This neck carries a 69 mm wide camera head and nods 45 degrees forward and 25 back. Measured from the nodding axis:

- Turns on a 4 mm pin between flanges 4.2 left and 4.45 right of centre. The left one is sprung, with about 4 N, and gives way to the hub.
- An acetal gear sector, 0.4 to 4.25 right, drives it with 0.073 N m. Its bore is 7.51 with a flat 3.06 above centre; its tail is 6.6 wide and reaches 9 up.
- The head's socket is 13.62 across and 2.7 deep, floor 33.7 up, with keys 1.1 deep and 2.2 high: 2 wide left, 3 wide right. Two 2.5 x 10 screws enter 4.2 before and behind centre.
- The housing's slot is 15 wide. At radius 26.7, the housing's inner face, it runs from 60 degrees forward to 40 back. No gap may open.
- Two fixed stops end the nod: full forward the neck lands on one 18.1 before and 16.9 below the axis, full back on one 22.7 behind and 9.7 below.
- An 8 x 2.8 plug passes up inside.
- The 276 g camera may fall 500 mm.
- 100,000 a year.

To keep the slot shut, the neck carries a curved drum 15.6 mm wide. Tilted fully back, the slot's front end lies 60 + 25 = 85 degrees from the neck, and fully forward the rear end lies 40 + 45 = 85, so the drum reaches 88 degrees each way. There its edges, at radius 24.7, also land on the two stops, so this angle can't change without them.

The neck is a 13.5 mm round in ABS, parted across the axis, with one slide from the top for the 9 x 3.4 mm wire way and the screw holes. A web joins drum and hub. Two gussets stand under the screws, and the sector's tail lies between them, so they take its torque along with the flat on the stub.

The fall is the weak point. The round's modulus is about 210 mm³, so at 45 MPa it bears 45 x 210 / 34.5 = 274 N on the head's rim. A square hit on a hard floor can exceed that and needs a test.

From the side the neck is far weaker just above the pin. Between the stub's flat and the gussets' feet only 4.1 mm of wedge and web, 10 wide, joins it to the hub: about 10 x 4.1² / 6 = 28 mm³, which alone bears 45 x 28 / 46 = 27 N on the head's side, whose middle lies 46 mm higher. The fall exceeds that, for it would need 0.276 x 9.81 x 500 / 27 = 50 mm of give. The neck then depends on the slot's side, (15 - 13.5) / 2 = 0.75 mm away, to catch it, so the test must include falls on the head's side, with the neck in its housing.

CAD program (build123d, mm):

```python
"""Neck. About the tilt axis, which is x."""

import math
from build123d import *

BLEND = 0.5
LEAD_IN = 0.4
DRAFT, SLIM_DRAFT, PIN_DRAFT = 1, 0.55, 0.6  # bosses and ribs; tall smooth walls; core pins
RUN = 0.2
SLIP = 0.1
PILOT_D = 1.6
TIP_ROOM = 0.6
TILT_Z = 35
NECK_D = 13.5
NECK_TOP_Z, NECK_KEYS, NECK_KEY = 68.7, ((-1, 2), (1, 3)), (1.1, 2.2)  # it stands 2.7 deep in the bowl, on two unlike keys (side, width; depth, height)
NECK_SCREW_L = 10
NECK_SCREW_Y = 4.2
NECK_PILOT_D = 2
SHOE_R, SHOE_ANGLE, DRUM_R, DRUM_ANGLE, DRUM_T, DRUM_W = 26.2, 32, 24.7, 88, 1.8, 15.6
HOLLOW_ANGLE, NECK_WAY = 27.5, (9, 3.4, 0.5)  # the loom's plug, 8 x 2.8, passes the way
WEB_X, HUB_D, STUB_D, STUB_FLAT, STUB_GRIP_X = (-1.6, 0.4), 10.4, 7.6, 3.1, 2.9
GUSSET_T = 1.6
GUSSET_X = 7.3
GUSSET_Z = (4.7, 9.5, 14)
AXLE_D = 4
GLIDE = 0.12
CHEEK_X = (5.4, 8.4)
BUSH_FLANGE_T = 0.9
WASHER_ROOM = 0.25
SECTOR_HUB_D = 11
BUSH_SEAT_X = CHEEK_X[0] - 0.05
HUB_END_X = BUSH_SEAT_X - BUSH_FLANGE_T
HEAD_Z = 84.7
PAD_Z = -13.8


def polar(r, azimuth):
    return (r * math.sin(math.radians(azimuth)), -r * math.cos(math.radians(azimuth)))


def lean(height, angle=SLIM_DRAFT):
    return abs(height) * math.tan(math.radians(angle))


def outline(points, plane=Plane.XZ):
    """A polygon; a third number rounds that corner."""
    with BuildSketch(plane) as sketch:
        with BuildLine():
            Polyline(*[point[:2] for point in points], close=True)
        make_face()
        for x, y, radius in (point for point in points if len(point) == 3):
            fillet(sketch.vertices().sort_by_distance((x, y))[0], radius)
    return sketch.sketch


def fan(r0, r1, a0, a1, z=0):
    """Part of an annulus between two azimuths."""
    with BuildSketch(Plane.XY.offset(z)) as sketch:
        with BuildLine():
            for r in (r0, r1):
                ThreePointArc(polar(r, a0), polar(r, (a0 + a1) / 2), polar(r, a1))
            for a in (a0, a1):
                Line(polar(r0, a), polar(r1, a))
        make_face()
    return sketch.sketch


def post(places, root, end, d, draft=DRAFT, mode=Mode.ADD, plane=Plane.XY):
    """Round bosses along z, d across at their free end and wider at the root."""
    radii = (d / 2 + lean(end - root, draft), d / 2)[:: 1 if end > root else -1]
    with Locations(*[plane.location * Pos(*at, (root + end) / 2) for at in places]):
        Cone(*radii, abs(end - root), mode=mode) if draft else Cylinder(d / 2, abs(end - root), mode=mode)


def hole(places, z0, z1, d, plane=Plane.XY):
    post(places, z0, z1, d, 0, Mode.SUBTRACT, plane)


def pilot(places, mouth, end, plane=Plane.XY, mode=Mode.SUBTRACT, d=PILOT_D):
    """Drafted holes for the thread-forming screws, at their size half way down."""
    post(places, mouth, end, d - lean(end - mouth, PIN_DRAFT), PIN_DRAFT, mode, plane)


def rib(at, root, end, size, turn=0, draft=DRAFT, mode=Mode.ADD):
    """A drafted block along z, of that size at its free end."""
    grow, ends = 2 * lean(end - root, draft), []
    for z, more in ((root, grow), (end, 0)):
        with BuildSketch(Plane.XY.offset(z)) as section:
            with Locations(at):
                Rectangle(size[0] + more, size[1] + more, rotation=turn)
        ends.append(section.sketch)
    loft(ends, ruled=True, mode=mode)


NECK_SCREWS = [(0, side * NECK_SCREW_Y) for side in (-1, 1)]
NECK_PILOT_Z = HEAD_Z + PAD_Z - NECK_SCREW_L - TIP_ROOM


def stub_section(plane, more=0, turn=0):
    with BuildSketch(plane) as section:
        Circle((STUB_D + more) / 2)
        with Locations(Rot(0, 0, turn) * Pos(-STUB_FLAT - more / 2, 0)):
            Rectangle(STUB_D, STUB_D, align=(Align.MAX, Align.CENTER), mode=Mode.SUBTRACT)
    return section.sketch


def drum_section(x):
    """Shoe and drum across the tilt axis; they thin toward both sides, for draft."""
    arc, less = lambda r, a: polar(r, 180 - a), lean(x, DRAFT)
    turn = math.degrees(less / DRUM_R) * 1.1
    outer = (SHOE_R - less, DRUM_R - less, SHOE_ANGLE - turn)
    inner = (SHOE_R - DRUM_T + less, DRUM_R - DRUM_T + less, HOLLOW_ANGLE - turn)
    with BuildSketch(Plane.YZ.offset(x)) as section:
        with BuildLine():
            for shoe_r, drum_r, step in (outer, inner):
                ThreePointArc(arc(shoe_r, -step), arc(shoe_r, 0), arc(shoe_r, step))
                for side in (-1, 1):
                    Line(arc(shoe_r, side * step), arc(drum_r, side * step))
                    ThreePointArc(*[arc(drum_r, side * a) for a in (step, 60, DRUM_ANGLE - turn)])
            for side in (-1, 1):
                Line(*[arc(r, side * (DRUM_ANGLE - turn)) for r in (outer[1], inner[1])])
        make_face()
    return section.sketch


def wire_way():
    with BuildPart() as way:
        with BuildSketch(Plane.XY.offset(NECK_TOP_Z - TILT_Z)):
            RectangleRounded(*NECK_WAY)
        extrude(amount=SHOE_R - DRUM_T - 2 + TILT_Z - NECK_TOP_Z, taper=SLIM_DRAFT)
        with BuildSketch(Plane.XY.offset(NECK_TOP_Z - TILT_Z)):  # lead-in for the plug
            RectangleRounded(NECK_WAY[0] + LEAD_IN, NECK_WAY[1] + LEAD_IN, NECK_WAY[2] + LEAD_IN / 2)
        extrude(amount=-1, taper=15)
    return way.part


def gusset(points, y, thick):
    """A rib across the neck's web, drafted toward both sides."""
    half = lambda x: thick / 2 + lean(DRUM_W / 2 - abs(x))
    with BuildPart() as part:
        extrude(outline(points), NECK_D, both=True)
        plan = [(side * x, y + side * half(x)) for side in (-1, 1) for x in (-DRUM_W / 2, 0, DRUM_W / 2)]
        extrude(outline(plan, Plane.XY), SHOE_R, both=True, mode=Mode.INTERSECT)
    return part.part


top, room_r, hollow_r, hub_end = NECK_TOP_Z - TILT_Z, DRUM_R - DRUM_T, SHOE_R - DRUM_T, WASHER_ROOM - HUB_END_X
with BuildPart() as neck:
    post([(0, 0)], hollow_r + 0.3, top, NECK_D, 0)
    chamfer(neck.edges().group_by(Axis.Z)[-1], 0.3)
    for side, wide in NECK_KEYS:
        rib((side * NECK_D / 2, 0), top, top - NECK_KEY[1] - SLIP, (2 * NECK_KEY[0] + SLIP, wide + SLIP), draft=0, mode=Mode.SUBTRACT)
    # shoe and drum, which close the slot
    loft([drum_section(x) for x in (-DRUM_W / 2, 0, DRUM_W / 2)], ruled=True)
    # web, hub and the stub for the sector
    with BuildSketch(Plane.YZ.offset(WEB_X[0])):
        add(fan(HUB_D / 2 - 1, room_r + 0.5, 180 - DRUM_ANGLE + 2, 180 + DRUM_ANGLE - 2))
        add(fan(HUB_D / 2 - 1, hollow_r + 0.5, 179 - HOLLOW_ANGLE, 181 + HOLLOW_ANGLE))
        Circle(SECTOR_HUB_D / 2)
    extrude(amount=WEB_X[1] - WEB_X[0], dir=(1, 0, 0))
    fillet([edge for x in WEB_X for edge in neck.edges().filter_by_position(Axis.X, x - 0.01, x + 0.01) if room_r - 0.1 < (edge @ 0.5).length < hollow_r + 0.2], BLEND)
    post([(0, 0)], WEB_X[0], hub_end + LEAD_IN, HUB_D, plane=Plane.YZ)
    post([(0, 0)], hub_end + LEAD_IN, hub_end, HUB_D - 2 * LEAD_IN, 45, plane=Plane.YZ)
    # gussets under both screws and a wedge over the hub; the left front stays free for the loom
    hub_x, sector_x = hub_end + LEAD_IN + 0.1, HUB_END_X - RUN
    right = [(0, GUSSET_Z[0]), (sector_x, GUSSET_Z[0] + 0.1), (sector_x, GUSSET_Z[1]), (GUSSET_X, hollow_r - 0.5), (GUSSET_X, hollow_r + 0.5)]
    add(gusset([*right, (-GUSSET_X, hollow_r + 0.5), (-GUSSET_X, hollow_r - 0.5), (hub_x, GUSSET_Z[1]), (0, GUSSET_Z[1] - 1)], NECK_SCREW_Y, GUSSET_T))
    add(gusset([*right, (0, hollow_r + 0.5)], -NECK_SCREW_Y, GUSSET_T))
    add(gusset([(0, 0), (0, GUSSET_Z[2]), (WEB_X[0], GUSSET_Z[2]), (hub_x, GUSSET_Z[1]), (hub_x, 0)], 0, 2 * NECK_SCREW_Y + GUSSET_T))
    extrude(stub_section(Plane.YZ, turn=-90), STUB_GRIP_X)
    extrude(stub_section(Plane.YZ.offset(STUB_GRIP_X), turn=-90), HUB_END_X - STUB_GRIP_X, taper=8)  # lead-in
    hole([(0, 0)], hub_end, HUB_END_X, AXLE_D + GLIDE, Plane.YZ)
    post([(0, 0)], HUB_END_X, HUB_END_X - 0.3, AXLE_D + GLIDE, 35, Mode.SUBTRACT, Plane.YZ)
    post([(0, 0)], hub_end, 0, AXLE_D + GLIDE, SLIM_DRAFT, Mode.SUBTRACT, Plane.YZ)  # the core's half of the bore is drafted
    # wire way and screw holes
    add(wire_way(), mode=Mode.SUBTRACT)
    with BuildSketch(Plane.YZ):
        with Locations((0, hollow_r - 4.2)):
            RectangleRounded(5, 7, 1.5)
    extrude(amount=3, both=True, mode=Mode.SUBTRACT)
    pilot(NECK_SCREWS, top, NECK_PILOT_Z - TILT_Z, d=NECK_PILOT_D)

result = neck.part
```
